This is the front cover for the upper half of a nine-needle embroidery head. Heights are from the needle plate, depths forward from the needles, and widths from the middle of the needle case.

It screws to two side plates, 6 mm thick and centred at ±79 mm. Their front edges are at depth 26 and their tops at height 305, with an M3 thread at height 259 in each front edge.

Nine thread levers, 3 mm thick, stand 15 mm apart from −67.5 to +52.5 mm. One at a time, they swing through the front plane between heights 230 and 292, twenty times a second, with 0.5 mm of side play. Their tips reach depth 46, and each carries an eyelet that measures 5 mm across the lever. The cover goes on over them from the front.

Nine threads come down in front. Each needs a ceramic eyelet, shank 3.3 mm, at height 185 and depth 33, above its needle; the needles stand from −60 to +60 mm, 15 apart. Another cover continues below height 185 in the same plane. 360 covers a year.

One sheet does three jobs: it closes the top, covers the levers behind the front plane and carries the thread eyes. I make it of 1 mm DC01, laser-cut flat and bent twice, then powder-coated white with the nine eyelet holes plugged: 0.06 to 0.1 mm of powder on their walls would leave only 3.2 to 3.28 mm for the 3.3 mm shanks. It is 164 mm wide, to the outer faces of the side plates.

The top flange lies on the plates' upper edges, which sets the height; two M3 screws then hold the front.

The levers get nine slots, 6.4 mm wide, from height 214 to 294. Under the powder that leaves at least 1.6 mm on each side of a lever, or 1.1 mm with its play used up, and is still too narrow for a finger. Their ends are round. The levers' eyelets, 5 mm across, set the width, as they must pass the slots when the cover goes on. Slots of 5.2 mm would leave them only 5 to 5.08 mm under the powder; these leave at least 6.2 mm, so an eyelet passes even where play has put its lever 0.5 mm to one side.

The sheet does not guard the levers' tips: they beat up to 19 mm in front of it and can strike a hand. I ask the head's designer for a clear guard of 3 mm polycarbonate in front of all nine slots, with its inner face at depth 55, from height 195 to 305; the machine must not run without it. Its sides, 72 to 75 mm from the middle, bend back to stand on the cover's front. It then takes a push of some 75 N in the middle to bend it the 9 mm to the levers; a sheet of 2 mm would give way at some 22 N. At its top two straps, 64 to 75 mm from the middle, reach back over the top flange to two M3 thumb screws at ±70 mm and depth 17. So it lifts off for threading, with the machine stopped, while the front screws still hold the cover. For the thumb screws the flange has two 4.2 mm holes with M3 clinch nuts, pressed in from below before coating, their threads plugged. The guard is open above and below for the threads, so hands must stay out from behind it while the machine runs.

At height 189 the sheet turns forward into a sloping lip about 11 mm long. It brings the nine 3.4 mm eyelet holes out to depth 33, clear of the front face, so the threads run free of the paint. The lip also overhangs the joint with the cover below.

The part in CadQuery (millimetres):

```python
"""Upper cover."""

import math
import cadquery as cq

CLEAR = {3: 3.4, 4: 4.5, 5: 5.5, 6: 6.6, 8: 9, 10: 11}  # ISO 273 clearance holes
CLINCH = {3: 4.2, 4: 5.4, 6: 8.7}  # holes for self-clinching nuts
NEEDLES = 9
NEEDLE_PITCH = 15
NEEDLE_X = [(k - NEEDLES // 2) * NEEDLE_PITCH for k in range(NEEDLES)]
CASE_W = 76
CHEEK_T = 6
CHEEK_FRONT = -26
CHEEK_TOP = 305
CHEEK_X = CASE_W + CHEEK_T
EYELET = 3.4
UPPER_EYE = (CHEEK_FRONT - 7, 185)
UPPER_EYE_WAY = (0, -2, 3)
COVER_SCREWS = (160, 259)
GUARD_SCREWS = [(-70, -17), (70, -17)]  # hold the clear guard on the top flange

T = 1  # sheet thickness, also the inside bend radius
face = CHEEK_FRONT - T
bend = math.atan2(9, 6)  # of the lower lip, away from the vertical
lip_z = 189 - T * math.tan(bend / 2)

# bent sheet, drawn with sharp corners
body = (
    cq.Workplane("YZ")
    .polyline([
        (-10, CHEEK_TOP + T),
        (face, CHEEK_TOP + T),
        (face, 189),
        (face - 9, 183),
        (face - 9 + T * math.cos(bend), 183 - T * math.sin(bend)),
        (CHEEK_FRONT, lip_z),
        (CHEEK_FRONT, CHEEK_TOP),
        (-10, CHEEK_TOP),
    ])
    .close()
    .extrude(CHEEK_X, both=True)
)

# bend radii
for y, z, r in [
    (face, CHEEK_TOP + T, 2 * T),
    (CHEEK_FRONT, CHEEK_TOP, T),
    (face, 189, T),
    (CHEEK_FRONT, lip_z, 2 * T),
]:
    body = body.edges("|X").edges(cq.selectors.NearestToPointSelector((0, y, z))).fillet(r)

# the levers' eyelets pass here
windows = (
    cq.Workplane("XZ", origin=(0, face, (214 + 294) / 2))
    .pushPoints([(x - NEEDLE_PITCH / 2, 0) for x in NEEDLE_X])
    .box(6.4, 294 - 214, 4 * T)
    .edges("|Y")
    .fillet(3.1)
)

cover_holes = (
    cq.Workplane("XZ", origin=(0, face, 0))
    .pushPoints([(s * (CASE_W + CHEEK_T / 2), COVER_SCREWS[1]) for s in (-1, 1)])
    .circle(CLEAR[3] / 2)
    .extrude(2 * T, both=True)
)

eyelet_holes = (
    cq.Workplane(cq.Plane((0, *UPPER_EYE), (1, 0, 0), UPPER_EYE_WAY))
    .pushPoints([(x, 0) for x in NEEDLE_X])
    .circle(EYELET / 2)
    .extrude(-1.2)
)

guard_holes = (
    cq.Workplane("XY", origin=(0, 0, CHEEK_TOP))
    .pushPoints(GUARD_SCREWS)
    .circle(CLINCH[3] / 2)
    .extrude(T)
)

result = body.cut(windows).cut(cover_holes).cut(eyelet_holes).cut(guard_holes)
```
